- Carries a notcher's three fixed knives on an ironworker's frame, and passes 600 kN down into it.
- Datum: the frame plates' top edges, the middle between the plates, and the notch's open end.
- Plates: 31.75 thick, 52 apart, ending at 111. M10 threads at −9, 57 and 99, 48 to each side. Two 12 mm dowels at 24 and 78, 41.9 to the front, stand out 14.
- Knives: 12 thick, 34 high, edges 61 up. Side knives: 114 long from 0, faces 25.2 from the middle. End knife: 50.2 long, face at 90.2.
- Knife bolts: M10 × 50 with nuts, 18 below the edges; at 33 and 81 through the sides, one through the end knife's middle.
- Scrap, 50 × 90, must fall between the plates.
- The slide's edge passes at −24.
- 200 a year; scale falls on it.

The load should run straight from knives to plates. The scrap opening is therefore 54 mm wide, barely more than the gap between the plates. The side knives stand on ledges 10.2 mm wide, directly over steel.

- **Material:** the ledges bear 600,000 / (2 × 114 × 10.2 + 50 × 8.2) = 219 N/mm². Mild steel this thick yields at 215, so I take 42CrMo4.
- **Height:** 60.5 mm, of which 27 lie under the knives.
- **Walls:** 26.8 mm back each side knife against the cut's outward push. Behind the end knife, 44 mm of steel bridges the gap.
- **Bolts:** a pocket, 17 mm deep, brings the end knife's nut to the same 26.8 mm grip, so one bolt length serves all three knives.
- **Ear:** 27 mm high, it carries the first pair of frame screws and ends 2 mm short of the slide.
- **Dowel sockets:** 15 mm deep, reamed; they keep the knives in line with the blade.

It is milled from a block, as opening, recess and bores need several sides.

The model, in CadQuery:

```python
"""Notch seat.

x = 0 is the slide's middle, so the notch's open end lies at x = 218. y = 0 is the middle between the plates, with -y to the front.
The solid stands on z = 0, the plates' top edges; constants over 1000 are heights above the floor.
"""

import cadquery as cq

T32 = 31.75
CLEAR = {4: 4.5, 5: 5.5, 6: 6.6, 8: 9, 10: 11, 12: 13.5, 16: 17.5, 20: 22}
CAP_HEAD = {5: (8.5, 4), 6: (10, 5), 8: (13, 6), 10: (16, 8), 12: (18, 10), 16: (24, 14)}  # ISO 4762: head, key
DOWEL_GRIP = 0.02
INNER = 26  # half the gap between the plates
MID_PLATE = INNER + T32 / 2
FRAME_TOP = 1267
SLIDE_T = 50
SLIDE_FACE = SLIDE_T / 2
BLADE_GAP = 0.2
DIE_TOP = 1328
SEAT_SCREW_Z = 14
NOTCH_X = (218, 308)
SEAT_DOWELS_X = (242, 296)
TOOL_DOWEL = (12, 32)
DOWEL_SEAT = 18
DOWEL_SOCKET = TOOL_DOWEL[1] - DOWEL_SEAT + 1
SEAT_X, SEAT_HALF, SEAT_EAR, SEAT_R, SEAT_CHIN = (222, 364), 64, (196, 1294), 3, (16, 9)
KNIFE_T, KNIFE_H, KNIFE_SCREWS_X, KNIFE_SCREW_Z = 12, 34, (251, 299), 1310
KNIFE_Y = SLIDE_FACE + BLADE_GAP
KNIFE_MIDDLE, KNIFE_END = sum(KNIFE_SCREWS_X) / 2, NOTCH_X[1] + BLADE_GAP + KNIFE_T
SIDE_KNIFE_L = 2 * (KNIFE_MIDDLE - NOTCH_X[0])
SEAT_SCREWS = [(x, side * 48) for x in (209, 275, 317) for side in (-1, 1)]
SCRAP_END, SCRAP_W, SCRAP_R = NOTCH_X[1] + 4, 54, 6
NUT_POCKET_D = 26
NUT_POCKET_X = KNIFE_END + SEAT_HALF - KNIFE_Y - KNIFE_T

height = DIE_TOP - FRAME_TOP
screw, ear = KNIFE_SCREW_Z - FRAME_TOP, SEAT_EAR[1] - FRAME_TOP
side = [(SEAT_EAR[0], 0), (SEAT_X[1] - SEAT_CHIN[0], 0), (SEAT_X[1], SEAT_CHIN[1]), (SEAT_X[1], height - 0.5),
        (SEAT_X[0], height - 0.5), (SEAT_X[0], ear), (SEAT_EAR[0], ear)]
seat = cq.Workplane("XZ").polyline(side).close().extrude(SEAT_HALF, both=True).edges("|Y and >Z").fillet(SEAT_R)

# scrap falls through
scrap = cq.Workplane("XY").center(SCRAP_END / 2, 0).rect(SCRAP_END, SCRAP_W).extrude(height).edges("|Z").fillet(SCRAP_R)
seat = seat.cut(scrap)

knife_floor = cq.Workplane("XY", origin=(0, 0, height - KNIFE_H))
seat = seat.cut(knife_floor.center(KNIFE_END / 2, 0).rect(KNIFE_END, 2 * (KNIFE_Y + KNIFE_T)).extrude(KNIFE_H))

# the side knives run on past the end knife
side_knives = (
    knife_floor.pushPoints([(KNIFE_MIDDLE + SIDE_KNIFE_L / 4, y) for y in (-KNIFE_Y - KNIFE_T / 2, KNIFE_Y + KNIFE_T / 2)])
    .slot2D(SIDE_KNIFE_L / 2 + KNIFE_T, KNIFE_T)
    .extrude(KNIFE_H)
)
seat = seat.cut(side_knives)

dowels = (
    cq.Workplane("XY")
    .pushPoints([(x, -MID_PLATE) for x in SEAT_DOWELS_X])
    .circle((TOOL_DOWEL[0] + DOWEL_GRIP) / 2)
    .extrude(DOWEL_SOCKET)
)
seat = seat.cut(dowels)

# Holes for ISO 4762 screws.
seat = (
    seat.copyWorkplane(cq.Workplane("XY", origin=(0, 0, height)))
    .pushPoints(SEAT_SCREWS)
    .cboreHole(CLEAR[10], CAP_HEAD[10][0] + 2, height - SEAT_SCREW_Z)
)

knife_screws = (
    cq.Workplane("XZ")
    .pushPoints([(x, screw) for x in KNIFE_SCREWS_X])
    .circle(CLEAR[10] / 2)
    .extrude(SEAT_HALF, both=True)
)
seat = seat.cut(knife_screws)

seat = (
    seat.copyWorkplane(cq.Workplane("YZ", origin=(SEAT_X[1], 0, 0)))
    .pushPoints([(0, screw)])
    .cboreHole(CLEAR[10], NUT_POCKET_D, SEAT_X[1] - NUT_POCKET_X, depth=SEAT_X[1] - KNIFE_END)
)

result = seat
```
